Design the link between shoulder and elbow of a welding robot, 400 a year. The two axes are parallel and 650 mm apart.

Both gear units bolt to the same side, with their seats in one plane:
- Shoulder: 186 mm spigot in a well 44 mm deep, twelve M10 on a 204 mm circle.
- Elbow: 130 mm spigot in a well 38 mm deep, twelve M8 on a 145 mm circle.

The shoulder gives up to 2,400 N m and the elbow 1,000 N m. Two 30 mm rubber stops with M6 studs act 95 mm from the elbow axis, on the gear side. The shoulder's stop block sits on that side too, 133 mm from the shoulder axis toward the elbow, on two M10 44 mm apart with a 12 mm dowel between them. So do two notches for the gauge that zeroes the axes, 220 mm from the shoulder axis and 98 mm from the elbow axis. A wear strip and a cam rail screw to the other side with eight M5, 180 mm from the shoulder axis.

A cable hose, 38.7 mm outside, arrives at the shoulder and must leave at the elbow, protected from workpieces and spatter. Fitters need to reach it midway. Its clip takes two M6 66 mm apart, and the fitting at the elbow end two M5 72 mm apart. Every kilogram here loads the shoulder motor. On the side away from the gears, 200 mm are free.

Stiffness for little mass, with a protected way for cables, points to a closed hollow beam. I cast it in A356 in sand, where cores form the duct and the pocket behind the shoulder hub. Milling it from solid could not close the box.

The hollow body is 324 mm wide at the shoulder, on a 416 mm disc, and 216 mm at the elbow. Walls are 7 mm. The shoulder's peak puts 2,400 / 0.21 = 11.4 kN into each flank. Over some 100 mm of upright wall that is roughly 16 MPa, so stiffness governs rather than strength.

The hose enters at the hub's open mouth. Its cables leave through an inclined end wall near the elbow, rising 15°. A window midway, under a 104 mm square cover, lets fingers reach its clip.

One lug for both elbow stops is cast on, with a filleted root. Both gear seats are milled from the same side in one setting, which keeps the axes parallel.

The part in CadQuery (millimetres):

```python
"""Link arm.

The origin lies on the shoulder axis (A2), with X toward the elbow axis (A3).
Z runs along the shoulder axis, away from the gears: their seats lie at z = 118 and face -Z.
"""

import math
import cadquery as cq

X, Y, Z = cq.Vector(1, 0, 0), cq.Vector(0, 1, 0), cq.Vector(0, 0, 1)
PITCH = {3: 0.5, 4: 0.7, 5: 0.8, 6: 1, 8: 1.25, 10: 1.5, 12: 1.75, 16: 2, 20: 2.5}


class Holes:
    """Like holes. way points out of the face; kind is drill, ream or tap."""

    def __init__(self, points, way, kind, d, depth, through=False, pitch=0):
        self.points, self.way, self.kind = points, way, kind
        self.d, self.depth, self.through, self.pitch = d, depth, through, pitch


class Seat:
    """A machined round face or bore: the middle of its floor, its diameter and how high it is cut.
    mouth: the depth of a bore that fits something, at which it has its lead-in."""

    def __init__(self, at, way, d, height, mouth=0):
        self.at, self.way, self.d, self.height, self.mouth = at, way, d, height, mouth


class Cycloid:
    def __init__(self, flange, body, length, seat, bolt, case_circle):
        self.flange, self.body, self.length = flange, body, length
        self.seat, self.bolt, self.case_circle = seat, bolt, case_circle


class Stop:
    """A stop block or cast lug on a circle of radius r. Its ends slant half degrees and point setback past the axis, so that they stand parallel on a squeezed buffer."""

    def __init__(self, r, height, half, setback, stud, buffer_z, bolt=0, span=0):
        self.r, self.height, self.half, self.setback = r, height, half, setback
        self.stud, self.buffer_z, self.bolt, self.span = stud, buffer_z, bolt, span


def polar(r, angle):
    return r * math.cos(math.radians(angle)), r * math.sin(math.radians(angle))


def level(z):
    return cq.Plane(cq.Vector(0, 0, z), X, Z)


def leaning(at, turn, rise):
    """A plane whose normal is turned so far from X, and rises so far toward Z. Its own Y lies level."""
    flat, up = polar(1, rise)
    return cq.Plane(cq.Vector(*at), cq.Vector(*polar(up, turn), -flat), cq.Vector(*polar(flat, turn), up))


def placed(frame, x, y, z=0):
    """Where a point of a frame lies."""
    return (frame * cq.Location(cq.Vector(x, y, z))).toTuple()[0]


def bolt_circle(centre, d, count, first=0):
    return [cq.Vector(*centre) + cq.Vector(*polar(d / 2, first + 360 * k / count)) for k in range(count)]


def oblong(x0, x1, y0, y1, r):
    """A rectangle with round corners, as the four circles that its outline is laid round."""
    return [(x1 - r, y0 + r, r), (x1 - r, y1 - r, r), (x0 + r, y1 - r, r), (x0 + r, y0 + r, r)]


def notch(at, way):
    """A cone whose lowest point a dial gauge's feeler finds, to zero an axis."""
    return Holes([at], way, "drill", FEELER, 1)


LINK_LENGTH = 650
DRAFT, STOCK, LEAD_IN = 2, 3, 0.5
FEELER, A2_MASTER = 6, 10
MAIN_GEAR = Cycloid(221, 186, 78, 50, 10, 204)
ELBOW_GEAR = Cycloid(159, 130, 62, 40, 8, 145)
PLANET_WIDTH = 10
CASE_BOLTS = 12
HOSE = 38.7
HOLDER_SPAN = 66
FITTING_SPAN = 72
FITTING_MARGIN = 2.5
FITTING_FLANGE = [(0, -FITTING_SPAN / 2, 8), (0, 0, 28), (0, FITTING_SPAN / 2, 8), (0, 0, 28)]
FITTING_SCREWS = [(0, s * FITTING_SPAN / 2) for s in (1, -1)]
SHOULDER_STOP, ELBOW_STOP = Stop(133, 40, 28, 24, 8, 22.5, 10, 44), Stop(95, 33, 16.8, 12, 6, 18.5)
ELBOW_LUG_R, LUG_DRAFT, LUG_FILLET = (82, 110), 1.2, 3
LARGE_DOWEL = 12
LARGE_DOWEL_SUNK = 14


def stop_seats(stop, frame, way):
    """The holes in a casting for the screws and dowel of a stop block."""
    return [Holes([placed(frame, stop.r, s * stop.span / 2) for s in (1, -1)], way, "tap", stop.bolt, stop.bolt + 8),
            Holes([placed(frame, stop.r, 0)], way, "ream", LARGE_DOWEL, LARGE_DOWEL_SUNK + 3)]


def stop_reach(stop, x):
    """Half a stop block's length, at x from the axis."""
    return x * math.tan(math.radians(stop.half)) - stop.setback / math.cos(math.radians(stop.half))


def pad_holes(stop, draft=0):
    flat, rise = polar(1, draft)
    return [Holes([(stop.r, s * stop_reach(stop, stop.r), stop.buffer_z)], cq.Vector(*polar(flat, s * (90 + stop.half)), rise), "tap", stop.stud, stop.stud + 2) for s in (1, -1)]


def well_depth(gear):
    return gear.length - gear.seat + PLANET_WIDTH + 6


def case_seat(gear, at, way, face):
    """What takes a cycloidal reducer's case: a ring face, the well for its spigot, and the bolt circle."""
    depth = well_depth(gear)
    return [Seat(at, way, face, STOCK + 1), Seat(cq.Vector(*at) - way * depth, way, gear.body, depth, depth),
            Holes(bolt_circle(at, gear.case_circle, CASE_BOLTS, 15), way, "tap", gear.bolt, 2 * gear.bolt + 2)]


LINK_FACE = 118
BARREL_LUGS, BARREL_LUG_R = (56, -22), 232
GAUGE_R = BARREL_LUG_R - 12  # from the shoulder axis to the notch that zeroes it
LINK_PARTING, LINK_BACK, LINK_TOP, LINK_WALL, DOME_TOP, DOME_FLOOR = 130, 121, 268, 7, 198, 176
LINK_OUTLINE = [(0, 3, 162), (500, -593, -500), (LINK_LENGTH, 0, 108)]
LINK_CROWN = [(10, 0, 103), (520, -517, -500), (LINK_LENGTH - 10, 16, 40)]
LINK_FLANK = [(LINK_PARTING, 0), (175, 0.08), (215, 0.28), (245, 0.58), (LINK_TOP, 1)]  # height, and share of the way in
LINK_DISC = [(0, LINK_FACE - STOCK), (150, LINK_FACE - STOCK), (154, LINK_BACK), (207, LINK_BACK, -3), (208, LINK_PARTING), (207, 146, -3), (199, 146, -3), (197, 131, -4), (0, 131)]
HUB_SCOOP = [(-200, DOME_TOP), (4, DOME_TOP, -55), (12, 290), (-200, 290)]
HUB_DISH, HUB_DISH_END = [(0, DOME_FLOOR), (92, DOME_FLOOR, -25), (106, DOME_TOP + 6, -30), (110, 290), (0, 290)], 3
HUB_POCKET = [(*polar(132, 100), 14), (0, 0, 145), (*polar(132, 260), 14), (0, 0, -117)]  # cores out the hub from its back
HEAD_TOP, HEAD_DISH_X = 186, 648
HEAD_DISH = [(0, DOME_FLOOR - 8), (34, DOME_FLOOR - 8, -25), (55, HEAD_TOP + 2), (0, HEAD_TOP + 2)]
OUTLET_TURN, OUTLET_RISE, OUTLET_SUNK, OUTLET_WALL = 15, 15, 2, 10
OUTLET = leaning((518, 42, 230), OUTLET_TURN, OUTLET_RISE)
HEAD_SCOOP = [(30, 150, 30), (60, -50, 60), (250, -180, 60), (330, 150, 30)]  # from the foot of the inclined end wall
OUTLET_THREADS = Holes([OUTLET.toWorldCoords(p) for p in FITTING_SCREWS], OUTLET.zDir, "tap", 5, OUTLET_WALL + 3, True)
LOWER_MOUTH, HOSE_Z = (196, 56), 229  # width and height, middle
HATCH_AT = (326, 17)
HATCH = 104
HATCH_WINDOW = 76
HATCH_Z = LINK_TOP - 1
HATCH_SCREWS = [(sx * 45, sy * 45) for sx in (1, -1) for sy in (1, -1)]
HATCH_SEAT = oblong(*(middle + s * (HATCH / 2 + 1) for middle in HATCH_AT for s in (-1, 1)), 7)
LINK_HOLDER = cq.Vector(*HATCH_AT, 185)
LINK_EARTH = Holes([LINK_HOLDER + cq.Vector(-24, -34, -30)], Z, "tap", 5, 10)
LINK_BOSSES = [(230, -15, 18), (180, -26, 10)]  # x, y, diameter
STRIP_Z = 131
STRIP_SCREW_R = 180
WEAR_STRIP_AT, CAM_RAIL_AT, WEAR_SCREWS, CAM_SCREWS = -176, -102, (-33, 0, 33), (-26, -13, 0, 13, 26)
HEAD_BACK = LINK_FACE + 1  # left as cast, round the seat of the A3 reducer
A2_LUG, A3_LUG = cq.Location((0, 0, LINK_FACE), (180, 0, 0)), cq.Location((LINK_LENGTH, 0, HEAD_BACK), (0, 180, 0))
A3_BUFFERS = [Holes([placed(A3_LUG, *hole.points[0])], cq.Vector(-hole.way.x, hole.way.y, -hole.way.z), hole.kind, hole.d, hole.depth) for hole in pad_holes(ELBOW_STOP, LUG_DRAFT)]
A3_GAUGE_R = 98
LINK_OUTLETS = Holes([(-50, 0, DOME_FLOOR), (HEAD_DISH_X - 20, 0, HEAD_DISH[0][1])], Z, "tap", 8, 14, True, pitch=1)  # for the reducers' grease
LINK_CUTS = [*case_seat(MAIN_GEAR, (0, 0, LINK_FACE), -Z, 312), *case_seat(ELBOW_GEAR, (LINK_LENGTH, 0, LINK_FACE), -Z, ELBOW_GEAR.flange + 2),
             *stop_seats(SHOULDER_STOP, A2_LUG, -Z), *A3_BUFFERS, LINK_OUTLETS, LINK_EARTH,
             notch((*polar(GAUGE_R, BARREL_LUGS[0] - 90 + A2_MASTER), LINK_BACK), -Z), notch((LINK_LENGTH, -A3_GAUGE_R, HEAD_BACK), -Z),
             Holes([LINK_HOLDER + Y * (s * HOLDER_SPAN / 2) for s in (1, -1)], Z, "tap", 6, 14),
             Holes([(HATCH_AT[0] + x, HATCH_AT[1] + y, HATCH_Z) for x, y in HATCH_SCREWS], Z, "tap", 5, 8, True),
             Holes([(*polar(STRIP_SCREW_R, at + a), STRIP_Z) for at, angles in ((WEAR_STRIP_AT, WEAR_SCREWS), (CAM_RAIL_AT, CAM_SCREWS)) for a in angles], Z, "tap", 5, 10, True)]


def cornered(points):
    """The edges of a closed outline, each as two or three points. A third number on a point is a chamfer, or a radius if negative."""
    corners = []
    for k, point in enumerate(points):
        p = cq.Vector(*point[:2])
        size = point[2] if len(point) > 2 else 0
        a, b = ((cq.Vector(*points[j % len(points)][:2]) - p).normalized() for j in (k - 1, k + 1))
        if size < 0:
            half = a.getAngle(b) / 2
            corners.append([p - a * (size / math.tan(half)), p - (a + b).normalized() * (size * (1 / math.sin(half) - 1)), p - b * (size / math.tan(half))])
        else:
            corners.append([p + a * size, p + b * size] if size else [p])
    return [edge for c, after in zip(corners, corners[1:] + corners[:1]) for edge in (c, [c[-1], after[0]]) if len(edge) > 1]


def drawn(edges, plane):
    """A closed wire of lines and three-point arcs, ready to extrude or revolve."""
    start = edges[0][0]
    pen = cq.Workplane(plane).moveTo(start.x, start.y)
    for _, *rest in edges:
        pen = pen.threePointArc(*rest) if len(rest) == 2 else pen.lineTo(rest[0].x, rest[0].y)
    return pen.close()


def profile(points, plane):
    return drawn(cornered(points), plane)


def banded(circles, grow=0):
    """The arcs and lines of a band laid anticlockwise round circles (x, y, r); it passes inside those of negative radius."""
    rounds = [(cq.Vector(x, y), r + grow) for x, y, r in circles]
    normals = [math.degrees(math.atan2((q - p).y, (q - p).x) - math.acos((r - s) / (q - p).Length)) for (p, r), (q, s) in zip(rounds, rounds[1:] + rounds[:1])]
    arcs = []
    for (p, r), before, after in zip(rounds, normals[-1:] + normals, normals):
        sweep = (after - before) % 360 - 360 * (r < 0)
        arcs.append([p + cq.Vector(*polar(r, before + sweep * f)) for f in (0, 0.5, 1)])
    return [edge for arc, after in zip(arcs, arcs[1:] + arcs[:1]) for edge in (arc, [arc[-1], after[0]])]


def outline(circles, grow, plane):
    return drawn(banded(circles, grow), plane)


def drafted(circles, height, edge=0, grow=0, z=0, draft=DRAFT):
    """A pad that stands at z (hangs under it, if height is negative), with draft and a rounded edge."""
    foot = outline(circles, grow, level(z)).val()
    top = outline(circles, grow - abs(height) * math.tan(math.radians(draft)), level(z + height)).val()
    pad = cq.Workplane(obj=cq.Solid.makeLoft([foot, top], True))
    if edge:
        pad = pad.faces(">Z" if height > 0 else "<Z").edges().fillet(edge)
    return pad


def turned(points, at=(0, 0, 0), way=Z):
    """A profile of radii and heights, turned round the axis that runs from a place along way."""
    across = Y.cross(way)
    return profile(points, cq.Plane(cq.Vector(at), across, across.cross(way))).revolve(360, (0, 0, 0), (0, 1, 0))


def sideways(points):
    """A profile in X and Z, run through the whole width of the link."""
    return profile(points, cq.Plane(cq.Vector(0, 200, 0), X, -Y)).extrude(400)


def boss(at, way, d, height):
    """A round boss with draft, d across at its tip."""
    return turned([(0, 0), (d / 2 + height * math.tan(math.radians(DRAFT)), 0), (d / 2, height), (0, height)], at, way)


def core_size(holes):
    """Diameter and depth of what is drilled ahead of a tap or reamer."""
    if holes.kind == "tap":
        pitch = holes.pitch or PITCH[holes.d]
        return round(holes.d - pitch + 0.001, 1), holes.depth + 2 * pitch
    return (round(holes.d - (0.2 if holes.d < 13 else 0.5), 1), holes.depth + 1) if holes.kind == "ream" else (holes.d, holes.depth)


def cutters(features):
    """The rooms that seats and holes take."""
    rooms = []
    for f in features:
        r = f.d / 2
        if isinstance(f, Seat):
            wall = [(r, f.mouth - LEAD_IN), (r + LEAD_IN, f.mouth), (r + LEAD_IN, f.height + 0.1)] if f.mouth else [(r, f.height + 0.1)]
            rooms.append(turned([(0, 0), (r, 0), *wall, (0, f.height + 0.1)], f.at, f.way).val())
            continue
        core, deep = core_size(f)
        ahead = {"tap": [(core / 2, -f.depth), (core / 2, -deep)], "ream": [((r + core / 2) / 2, -deep)]}.get(f.kind, [])
        end = [(0, -f.depth)] if f.through else [*ahead, (0, -deep - 0.3 * core)]
        rooms += [turned([(0, 1), (r, 1), (r, -f.depth), *end], p, f.way).val() for p in f.points]
    return rooms


def cut_rounded(body, tool, r):
    """Cuts the tool out of the body, and rounds the edges along which their faces meet."""
    shells = [*body.shells().vals(), *tool.shells().vals()]

    def on_both(edge):
        middle = cq.Vertex.makeVertex(*edge.positionAt(0.5).toTuple())
        return all(middle.distance(shell) < 0.01 for shell in shells)

    return body.cut(tool).edges().filter(on_both).fillet(r)


def elbow_lug():
    """A lug of the A3 stop, with the fillet round its root"""
    inner, outer = ELBOW_LUG_R
    corners = [(x, s * (stop_reach(ELBOW_STOP, x) - 2 / math.cos(math.radians(ELBOW_STOP.half))), 2) for x, s in ((inner + 2, -1), (outer - 2, -1), (outer - 2, 1), (inner + 2, 1))]
    lug = drafted(corners, 5, 0, LUG_FILLET + 2, -5).union(
        drafted(corners, ELBOW_STOP.height, 1, ELBOW_STOP.buffer_z * math.tan(math.radians(LUG_DRAFT)), draft=LUG_DRAFT))
    root = lug.faces("|Z").faces(">Z[1]").val().innerWires()[0]
    return lug.newObject(root.Edges()).fillet(LUG_FILLET)


def fitting_seat(plane, height):
    """What is milled away for a conduit's flanged fitting."""
    return outline(FITTING_FLANGE, FITTING_MARGIN, plane).extrude(height)


def link_hull(wall=0):
    """A flat back with round edges, the crowned flank and the flat face."""
    sections = []
    for z, share in LINK_FLANK:
        circles = [[a + share * (b - a) for a, b in zip(low, high)] for low, high in zip(LINK_OUTLINE, LINK_CROWN)]
        sections.append(outline(circles, wall * (share / 2 - 1), level(z - wall * share if share else z + wall)).val())
    hull = cq.Workplane(obj=cq.Solid.makeLoft(sections))
    return hull.union(drafted(LINK_OUTLINE, LINK_BACK - LINK_PARTING, 6, -wall, LINK_PARTING + wall))


def head_scoop(wall=0):
    """Takes the head down beside the front flank, which runs on as a falling ridge."""
    face, floor = OUTLET.origin + OUTLET.zDir * OUTLET_SUNK, HEAD_TOP - wall
    foot = face + OUTLET.xDir * ((floor - face.z) / OUTLET.xDir.z)
    scoop = drafted(HEAD_SCOOP, -120, 14 + wall, wall + 120 * math.tan(math.radians(OUTLET_RISE)), 120, OUTLET_RISE)
    return scoop.rotate((0, 0, 0), (0, 0, 1), OUTLET_TURN).translate(foot)


def link_skin():
    skin = cut_rounded(link_hull(), head_scoop(), 8)
    skin = cut_rounded(skin, sideways(HUB_SCOOP), 8)
    dish_side = cq.Workplane("YZ", origin=(HUB_DISH_END, 0, 0)).rect(400, 800).extrude(-200)
    skin = (
        skin.cut(turned(HUB_DISH).intersect(dish_side))
        .cut(turned(HEAD_DISH, (HEAD_DISH_X, 0, 0)))
        .union(turned(LINK_DISC))
    )
    for d, z in ((212, HEAD_BACK), (ELBOW_GEAR.flange + 1, LINK_FACE - STOCK)):
        skin = skin.union(boss((LINK_LENGTH, 0, LINK_PARTING - 2), -Z, d, LINK_PARTING - 2 - z))
    skin = skin.union(cq.Workplane(obj=elbow_lug().val().moved(A3_LUG)))
    for x, y, d in LINK_BOSSES:
        skin = skin.union(boss((x, y, LINK_TOP - 1), Z, d, 3))
    return skin


def link_room():
    """The duct from the lower mouth to the outlet, with the post of the hose holder"""
    top = LINK_FACE + well_depth(MAIN_GEAR) + 9
    (x, y), (width, height) = HATCH_AT, LOWER_MOUTH
    mouth = oblong(-width / 2, width / 2, HOSE_Z - height / 2, HOSE_Z + height / 2, 22)
    window = oblong(x - HATCH_WINDOW / 2, x + HATCH_WINDOW / 2, y - 44, y + 44, 12)
    return (
        link_hull(LINK_WALL)
        .intersect(sideways([(18, 100), (503, 100), (503, 145), (562, 145), (562, 280), (18, 280)]))
        .cut(head_scoop(OUTLET_WALL + OUTLET_SUNK))
        .cut(turned([(0, 110), (150, 110), (148, 145, -5), (116, 150, -5), (108, top, -8), (0, top)]))
        .cut(drafted(oblong(x - 11, x + 11, y - 43, y + 43, 10), LINK_HOLDER.z - 120, z=120))
        .cut(boss(LINK_EARTH.points[0] - Z * 35, Z, 16, 35))
        .union(outline(mouth, 0, cq.Plane(cq.Vector(-10, 0, 0), Y, X)).extrude(35))
        .union(boss(OUTLET.origin - OUTLET.zDir * (OUTLET_WALL + 4), OUTLET.zDir, HOSE - 2, 40))
        .union(outline(window, 0, level(LINK_TOP - 15)).extrude(25))
    )


def hub_pocket():
    back = LINK_FACE - STOCK
    return drafted(HUB_POCKET, DOME_TOP - 14 - back, 6, z=back, draft=3)


link = (
    link_skin()
    .cut(link_room())
    .cut(hub_pocket())
    .cut(fitting_seat(OUTLET, 2 * STOCK))
    .cut(outline(HATCH_SEAT, 0, level(HATCH_Z)).extrude(5))
)

result = cq.Workplane(obj=link.val().cut(*cutters([*LINK_CUTS, OUTLET_THREADS])).clean())
```
